- Job: holds the lower end of an upright post on the back plate of a wearable lifting frame.
- Datum: the post's axis, at the foot's mid-height.
- Post: 20 mm square aluminium tube, 2 mm wall, turned 3° about its own axis relative to the plate. It has 5.2 mm cross holes 25 mm above and below the datum.
- Back plate: flat face 44 mm from the post's axis, with 5.5 mm holes 48 mm above and below the datum, on the post's centreline.
- Load: 82 N m tipping the post forward and 36 N m sideways, lasting as long as a box is carried.
- The post must come out for repair.
- Worn on a person's back, indoors and dry; low mass matters.
- Ten a year.

The two moments decide this part. Over bolts 96 mm apart, 82 N m pulls 850 N on one. The sideways 36 N m turns the foot in the plane of the plate and puts 375 N of shear on each bolt. As the post stands 44 mm off, that side force can also prise a flange over its edge, 14 mm from the bolt, and add up to 1.2 kN of pull. That lasting pull would creep a print, so I mill the foot from 6061 bar.

The post stands 44 mm off the plate, and a solid block would be heavy. The foot is therefore a bridge: a 5.5 mm floor in front of the post on two 7 mm legs, with 7 mm flanges turned outward for the bolts. At a flange's root, 10.5 mm from the bolt, the stress is at most 2,030 × 10.5 / 229 = 93 MPa. Fillets of 5.5 mm ease the corners and suit the cutter.

The post lies in a channel 20.2 mm wide with 3 mm cheeks, milled at 3° in its own set-up. Two M5 cross bolts, 50 mm apart, take the forward moment with 1.6 kN each in close 5.2 mm holes.

The part in build123d (millimetres):

```python
"""Post foot."""

from functools import cache
from build123d import *

TUBE = 20
FIT = 0.2
CLEAR = {3: 3.4, 4: 4.5, 5: 5.5}
CLOSE_M5 = 5.2
TOE = -3
FRAME_X = 48
PLATE_T = 4
FOOT_L = 75
FOOT_W = 28
FOOT_BOLT = 48
FOOT_END = 57
FOOT_FLANGE = 7
FOOT_FILLET = 5.5
FOOT_BACK, FOOT_GROOVE, FOOT_CHEEK, FOOT_FLOOR, FOOT_CROSS = -9, TUBE + FIT, 3, 5.5, 25  # the channel that takes the post
X = Vector(1, 0, 0)
Y = Vector(0, 1, 0)
BASE = (Align.CENTER, Align.CENTER, Align.MIN)
CUT = Mode.SUBTRACT


def at_y(y):
    """Sketch in x, z; extrude toward -y."""
    return Plane.XZ.offset(-y)


def facing(point, out):
    """A place whose z points along out."""
    out = Vector(out)
    return Location(Plane(point, x_dir=X if abs(out.X) < 0.5 else Y, z_dir=out))


def span(u0, u1, v0, v1, radius=0, mode=Mode.ADD):
    """A rectangle of the open sketch, by its sides."""
    with Locations(((u0 + u1) / 2, (v0 + v1) / 2)):
        if radius:
            RectangleRounded(u1 - u0, v1 - v0, radius, mode=mode)
        else:
            Rectangle(u1 - u0, v1 - v0, mode=mode)


def outline(points, radius=0, mode=Mode.ADD):
    """A polygon of the open sketch; a third number rounds that corner by another radius."""
    face = Face(Wire.make_polygon([p[:2] for p in points]))
    for p in points:
        if r := (p[2] if len(p) > 2 else radius):
            face = face.fillet_2d(r, [face.vertices().sort_by_distance(p[:2])[0]])
    add(face, mode=mode)


def boss(point, way, d, length, mode=Mode.ADD):
    with Locations(facing(point, way)):
        Cylinder(d / 2, length, align=BASE, mode=mode)


def hole(point, way, d, depth, lead=0):
    boss(point, way, d, depth, CUT)
    if lead:
        with Locations(facing(point, way)):
            Cone(d / 2 + lead, d / 2, lead, align=BASE, mode=CUT)


FOOT_BASE, FOOT_ACROSS, TOED = FRAME_X - PLATE_T, FOOT_GROOVE + 2 * FOOT_CHEEK, Plane(Rot(0, 0, TOE))
FOOT_CROSS_HOLES = [(0, FOOT_ACROSS / 2, z) for z in (-FOOT_CROSS, FOOT_CROSS)]  # as the post is toed


def foot_outline():
    """In x, z: a bridge on two legs."""
    top, leg, flange = FOOT_L / 2, FOOT_L / 2 - FOOT_FLANGE, FOOT_BASE - FOOT_FLANGE
    upper = [(TUBE / 2 + FOOT_FLOOR, leg, FOOT_FILLET), (FOOT_BASE, leg, 1), (FOOT_BASE, FOOT_END, 1), (flange, FOOT_END, 1), (flange, top, FOOT_FILLET), (FOOT_BACK, top, 4)]
    with BuildSketch() as face:
        outline(upper + [(x, -z, r) for x, z, r in upper[::-1]])
    return face.sketch.face()


@cache
def make_post_foot():
    """Aluminium: the loaded arm leans on it with 82 N m forward and 36 N m sideways."""
    with BuildPart() as foot:
        extrude(at_y(FOOT_W / 2) * foot_outline(), FOOT_W, dir=-Y)
        with BuildSketch(TOED):
            span(-TUBE, TUBE / 2, -FOOT_W, FOOT_W)
            span(-TUBE, TUBE / 2, -FOOT_ACROSS / 2, FOOT_ACROSS / 2, mode=CUT)
            span(-TUBE, TUBE / 2, -FOOT_GROOVE / 2, FOOT_GROOVE / 2)
        extrude(amount=FOOT_L / 2, both=True, mode=CUT)
        for z in (-FOOT_BOLT, FOOT_BOLT):
            hole((FOOT_BASE, 0, z), -X, CLEAR[5], FOOT_FLANGE)
        for point in FOOT_CROSS_HOLES:
            hole(TOED.from_local_coords(point), -TOED.y_dir, CLOSE_M5, FOOT_ACROSS)
    return foot.part


result = make_post_foot()
```
